Air hose and signal cable pass a robot's wrist in one 21 mm bundle, which must be held clear of the tilting hand. Your bracket bolts to a flat vertical pad, 16 mm wide and 112 high, with two M6 threads 88 mm apart, one above the other and 12 mm deep. Datum: midway between them. From 11 mm behind the datum, the forearm's round flange stands 2 mm proud of the pad, so stay ahead of it.

Two bundle clips, each with one M6 screw, belong 166 mm above the datum, 19 and 203 mm ahead of it, on the bracket's outer face. Below 120 mm of height the hand leaves you only 30 mm ahead of the datum; above that you may reach 250 mm. The hanging loop weighs under 2 kg and is shaken at about 20 m/s² in any direction. The bracket is in full view and gets knocked. Volume: 400 a year.

Pad and clips face the same way, so a flat piece is enough and nothing needs bending. I laser-cut it from 10 mm S355 and paint it.

The shape is a post with an arm. The post is 22 mm wide over the pad, from 10 mm behind the datum, which clears the flange by 1 mm, to 12 mm ahead, and stays within 18 mm of the datum up to 100 mm of height. The arm starts 152 mm up, above the hand, is 28 mm deep and ends 221 mm ahead.

The loop pulls sideways with about 2 × 20 = 40 N at the front clip. That gives only about 15 MPa of bending in the arm and as much shear in the post, which it twists, so the thickness mainly serves against knocks. It also gives the clips' M6 threads 10 mm of steel, so no nuts are needed behind. Two 6.6 mm holes take the foot's screws, and the corners are rounded to 8 mm.

The part in CadQuery (millimetres):

```python
"""Hose bracket, lying flat: x runs ahead and y up, from an origin 199 mm ahead of the datum. z = 0 is the outer face, and z = 10 lies on the pad."""

import cadquery as cq

CLEAR = {4: 4.5, 5: 5.5, 6: 6.6, 8: 9, 10: 11, 12: 13.5, 16: 17.5}

FOREARM = 1650
TIP = 1440
NECK = TIP - FOREARM
HOSE_BRACKET_T = 10
HOSE_BRACKET_HOLES = [(NECK + 11, -44), (NECK + 11, 44)]
HOSE_BRACKET = [(NECK + 1, -56), (NECK + 23, -56), (NECK + 23, 60), (NECK + 36, 152), (22, 152), (22, 180), (NECK + 10, 180), (NECK + 1, 60)]
HOSE_CLIP_XZ = [(NECK + 30, 166), (4, 166)]


def hose_bracket_blank():
    return cq.Workplane("XY").polyline(HOSE_BRACKET).close().extrude(HOSE_BRACKET_T).edges("|Z").fillet(8)


result = (
    hose_bracket_blank()
    .faces(">Z")
    .workplane(origin=(0, 0, HOSE_BRACKET_T))
    .pushPoints(HOSE_CLIP_XZ)
    .hole(6)
    .pushPoints(HOSE_BRACKET_HOLES)
    .hole(CLEAR[6])
)
```
